A round filter element of glass wool and mesh hangs inside our helium separator. This part is its lid: it shuts the top of the layers against gas, and passes the element's weight to the pipe in the middle.

All positions are from the element's vertical axis.
- Feed pipe: 304, 12.7 mm outside, on the axis. It carries the lid and must be sealed to it.
- Three 304 tie bars at 36.5 mm radius, 120° apart: 5 mm thick, with ends reduced to 4 mm that come up through the lid, each into an M4 lock nut on top.
- Felt pad under the lid: 67 mm across, pressed onto the layers.
- Drain tube outside the lid: 6.35 mm, 45.2 mm from the axis. Do not touch it.

What hangs below weighs 0.75 kg wet, centred 90 mm down; jolts reach 2.5 g in any direction. It works in helium and oil. 150 off per year.

Everything this lid meets is flat or round, so it is a disc laser cut from 1.52 mm sheet and deburred, with no bends. 304 suits the weld to the 304 feed pipe.

The centre hole is 12.9 mm, 0.1 mm clear of the pipe all round, which the weld closes. Three 4.2 mm holes pass the bars' 4 mm ends but not their 5 mm bodies, so the lid stops on the shoulders and the felt is pressed by a set amount.

At 81 mm across, the disc covers the felt, leaves 1.9 mm of metal outside each bar hole and stays 1.5 mm from the drain tube.

A sideways jolt of 0.75 × 9.81 × 2.5 = 18.4 N, 90 mm below the lid, tilts it with 1,656 N mm. At the centre hole that bends the sheet at up to 6 × 1,656 / (π × 6.45 × 1.52²) = 212 MPa, about 304's yield, so this is to be tested.

CAD program (build123d, mm):

```python
"""Upper element disc."""

import math
from types import SimpleNamespace
from build123d import *

THIN = 1.52
THICK = 3.04
M4 = (4, 0.7)
GAS = SimpleNamespace(d=12.7, wall=1, bend=25.4, socket=12.8, lap=10, passage=10.5)  # the feed pipe; only d is used here
DISC_D = 81
BAR_R = 36.5
BAR_ANGLES = (0, 120, 240)


def polar(r, angle):
    return r * math.cos(math.radians(angle)), r * math.sin(math.radians(angle))


def boss(d, z0, z1, mode=Mode.ADD):
    with Locations((0, 0, (z0 + z1) / 2)):
        Cylinder(d / 2, abs(z1 - z0), mode=mode)


def bore(d, z0, z1):
    boss(d, z0, z1, Mode.SUBTRACT)


def pierce(places, d, t=THICK):
    """Holes through a sheet that lies at these places."""
    with Locations(*places):
        bore(d, -t - THIN - 0.5, t + THIN + 0.5)


def make_lower_element_disc():
    with BuildPart() as disc:
        boss(DISC_D, 0, THIN)
        pierce([polar(BAR_R, a) for a in BAR_ANGLES], M4[0] + 0.2)
    return disc.part


with BuildPart() as disc:
    add(make_lower_element_disc())
    bore(GAS.d + 0.2, 0, THIN)

result = disc.part
```
